This plate is the deck of a racing quadcopter: it locates four arms from above and carries the electronics. Datum: frame centre on the arms' top faces, x forward.

- Arms: 10 mm wide, edges chamfered 0.5 mm, on lines at ±43.8° to the x axis, meeting at the centre with tips rounded to 2.5 mm. Each brings 4 N upward at 73.5 mm radius, and side blows.
- M3 press nuts at (±3.5, ±4) and (17.3, ±16.6), loaded from below: hexagon head 4.8 mm across flats and 1 mm high, shank 4.35 mm across and 1.3 mm long.
- M3 screws rise into posts at (-17.3, ±16.6) and (32.6, ±13.6).
- Boards stand on spacers at (±10, ±10), held by countersunk M2 screws. They must stay on when an arm is removed.
- A 12 mm battery strap crosses at x = 0 and drops at both sides.
- A 19 mm camera tilts between the front posts.

We need 1,000 a year. The shop routes stock sheet and has no carbon fibre. Keep it light.

The arms need locating as well as clamping, so I mill their seats into the underside of 2.5 mm phenolic laminate. The seats are 0.5 mm deep, with 45° flanks and a centre cone that match the arms' chamfers with 0.05 mm of play. That leaves 2 mm over the arms.

Each nut sits in a hexagon pocket 0.6 mm deep over a 4.3 mm hole. The screw pulls the head onto its ledge, and the 1.3 mm shank ends inside the remaining 1.4 mm.

The board screws are countersunk in the seat floors. They end flush above the arms, which can then slide out beneath them.

The outline, about 58 by 43 mm, follows the loads: bosses over the arms, two prongs for the front posts with a camera notch between them, and a notch in each side for the strap. Seats, holes and outline are cut from below in one set-up, so they agree. The plate is then turned for pockets and chamfer.

The part in build123d (millimetres):

```python
"""Main plate. z = 0 is the floor of the arms' seats."""

import math
from build123d import *

MAIN_T, SEAT_DEPTH = 2, 0.5  # over the arms
ARM_CHAMFER = 0.5
PLATE_CHAMFER = 0.3
ARM_ANGLE = 43.8  # from the long axis
ARM_W = 10
OUTER_SCREW_R = 24
INNER_SCREW = (3.5, 4)
STACK_PITCH = 20  # 20 x 20 M2 flight stack
FRONT_POST = (32.6, 13.6)  # leaves room for a 19 mm micro camera
ROOT_PLAY = 0.05  # from each mitre to the centre line, and from each root to the flanks and the stop of its seat
M3_CLEAR = 3.2
M2_CLEAR = 2.2
NUT_HOLE, NUT_POCKET = 4.3, 0.6  # for an F-M3-2 flush nut: the hole, left sharp under its head, and the depth of its hexagon pocket
ROOT_TIP_R = 2.5
CAMERA_NOTCH = [(23.7, 0, 3), (31, 8, 10)]
PRONG_R = 3.3
PRONG_NECK = (28.4, 16.8, 8)
FRONT_BOSS_X, FRONT_BOSS_R = 16.9, 6.5
STRAP_NOTCH_R = 6  # the battery strap crosses the deck between the spacers and drops through these notches
REAR_BOSS_X, REAR_BOSS_R, REAR_BOSS_BACK = 16.4, 4, (-22.3, 18.6)
REAR_WAVE = [(-21.2, 13.6, 4), (-22.7, 8.3, 14), (-21.1, 0, 12)]
LAND_R, SIDE_LAND_W = 1, 6
END_LAND_X, SIDE_LAND_Y = 38, 15  # where the lands run out beyond the plate's edge
STOP_R = math.sqrt(2) * (ROOT_TIP_R + ROOT_PLAY) - ROOT_TIP_R + ARM_CHAMFER - ROOT_PLAY  # the foot of the centre cone that stops the roots' tips
M2_SUNK_D = 4.48
NUT_AF, NUT_CORNER_R = 4.8, 0.8  # the pocket for an F-M3-2 flush nut, whose sharper corners bite into the pocket's round ones


def turned(points, angle, origin=(0, 0)):
    """Points or corners, turned by angle and set at origin."""
    c, s = math.cos(math.radians(angle)), math.sin(math.radians(angle))
    return [(origin[0] + x * c - y * s, origin[1] + x * s + y * c, *rest) for x, y, *rest in points]


def both_sides(point):
    return [point, (point[0], -point[1])]


def four_corners(point):
    return both_sides(point) + both_sides((-point[0], point[1]))


def mirrored(corners):
    """The corners on the right side, running on from those on the left."""
    return [(x, -y, r) for x, y, r in reversed(corners) if y != 0]


def boss(before, centre, radius, after):
    """Two corners that wrap an outline anticlockwise round centre, on its way from the corner before to the one after."""
    bearings = []
    for (x, y, _), side in ((before, 1), (after, -1)):
        dx, dy = x - centre[0], y - centre[1]
        bearings.append(math.degrees(math.atan2(dy, dx) + side * math.acos(radius / math.hypot(dx, dy))))
    quarter = (bearings[1] - bearings[0]) % 360 / 4
    reach = radius / math.cos(math.radians(quarter))
    return [turned([(reach, 0, radius)], bearings[0] + k * quarter, centre)[0] for k in (1, 3)]


def outline(corners):
    """A sketch of straight edges through corners (x, y, radius), each rounded by its radius."""
    points, arcs = [Vector(x, y) for x, y, _ in corners], []
    for before, here, after, (*_, radius) in zip(points[-1:] + points, points, points[1:] + points[:1], corners):
        back, on = (before - here).normalized(), (after - here).normalized()
        half = math.acos(back.dot(on)) / 2
        leg, crown = radius / math.tan(half), radius / math.sin(half) - radius
        arcs.append((here + back * leg, here + (back + on).normalized() * crown, here + on * leg))
    with BuildSketch() as sketch:
        with BuildLine():
            for arc, following in zip(arcs, arcs[1:] + arcs[:1]):
                ThreePointArc(*arc)
                if (following[0] - arc[2]).length > 1e-6:
                    Line(arc[2], following[0])
        make_face()
    return sketch.sketch


OUTER_SCREW = turned([(OUTER_SCREW_R, 0)], ARM_ANGLE)[0]
REAR_POST = (-OUTER_SCREW[0], OUTER_SCREW[1])
STACK_SCREW = (STACK_PITCH / 2, STACK_PITCH / 2)
NUT_PLACES = both_sides(OUTER_SCREW) + four_corners(INNER_SCREW)
POST_PLACES = both_sides(REAR_POST) + both_sides(FRONT_POST)
STACK_PLACES = four_corners(STACK_SCREW)


def arm_edge(x, offset):
    """The point at x on a line that runs offset to the left of the front left arm's centre line."""
    a = math.radians(ARM_ANGLE)
    return x, x * math.tan(a) + offset / math.cos(a)


def rearward(corners):
    """The corners behind the middle, running on from those in front."""
    return [(-x, y, r) for x, y, r in reversed(corners)]


def main_outline():
    prong = boss(CAMERA_NOTCH[-1], FRONT_POST, PRONG_R, PRONG_NECK)
    front_boss = (*arm_edge(FRONT_BOSS_X, ARM_W / 2), FRONT_BOSS_R)
    strap_notch = (*arm_edge(0, ARM_W / 2), STRAP_NOTCH_R)
    rear_boss = [*rearward([(*arm_edge(REAR_BOSS_X, ARM_W / 2), REAR_BOSS_R)]), (*REAR_BOSS_BACK, REAR_BOSS_R)]
    left = [*CAMERA_NOTCH, *prong, PRONG_NECK, front_boss, strap_notch, *rear_boss, *REAR_WAVE]
    return outline(left + mirrored(left))


def land_corners():
    """The feet of the front, rear, left and right lands between the arms' seats."""
    foot = ARM_W / 2 - ARM_CHAMFER + ROOT_PLAY
    apex = foot / math.sin(math.radians(ARM_ANGLE))
    front = [(x, y, LAND_R) for x, y in [(apex, 0), *both_sides(arm_edge(END_LAND_X, -foot))]]
    flank = [(*arm_edge(SIDE_LAND_W / 2, foot), LAND_R), (SIDE_LAND_W / 2, SIDE_LAND_Y, LAND_R)]
    left = [(*arm_edge(0, foot), LAND_R), *flank, *rearward(flank)]
    return [front, rearward(front), left, mirrored(left)]


def nut_outline():
    return outline([turned([(NUT_AF / math.sqrt(3), 0, NUT_CORNER_R)], 30 + 60 * k)[0] for k in range(6)])


def inverted(places, z):
    return [Location((x, y, z), (180, 0, 0)) for x, y in places]


with BuildPart() as plate:
    extrude(main_outline(), MAIN_T, dir=(0, 0, 1))
    chamfer(plate.faces().sort_by(Axis.Z)[-1].edges(), PLATE_CHAMFER)
    for corners in land_corners():
        extrude(outline(corners), SEAT_DEPTH, dir=(0, 0, -1), taper=45)
    Cone(STOP_R - SEAT_DEPTH, STOP_R, SEAT_DEPTH, align=(Align.CENTER, Align.CENTER, Align.MAX))
    extrude(main_outline(), MAIN_T, dir=(0, 0, 1), both=True, mode=Mode.INTERSECT)
    with Locations(*NUT_PLACES):
        Hole(NUT_HOLE / 2)
    with BuildSketch(Plane.XY.offset(MAIN_T)):
        with Locations(*NUT_PLACES):
            add(nut_outline())
    extrude(amount=-NUT_POCKET, mode=Mode.SUBTRACT)
    with Locations(*POST_PLACES):
        Hole(M3_CLEAR / 2)
    # The stack screws lie flush above the arms, so the boards stay on when an arm is changed
    with Locations(*inverted(STACK_PLACES, 0)):
        CounterSinkHole(M2_CLEAR / 2, M2_SUNK_D / 2, counter_sink_angle=90)

result = plate.part
```
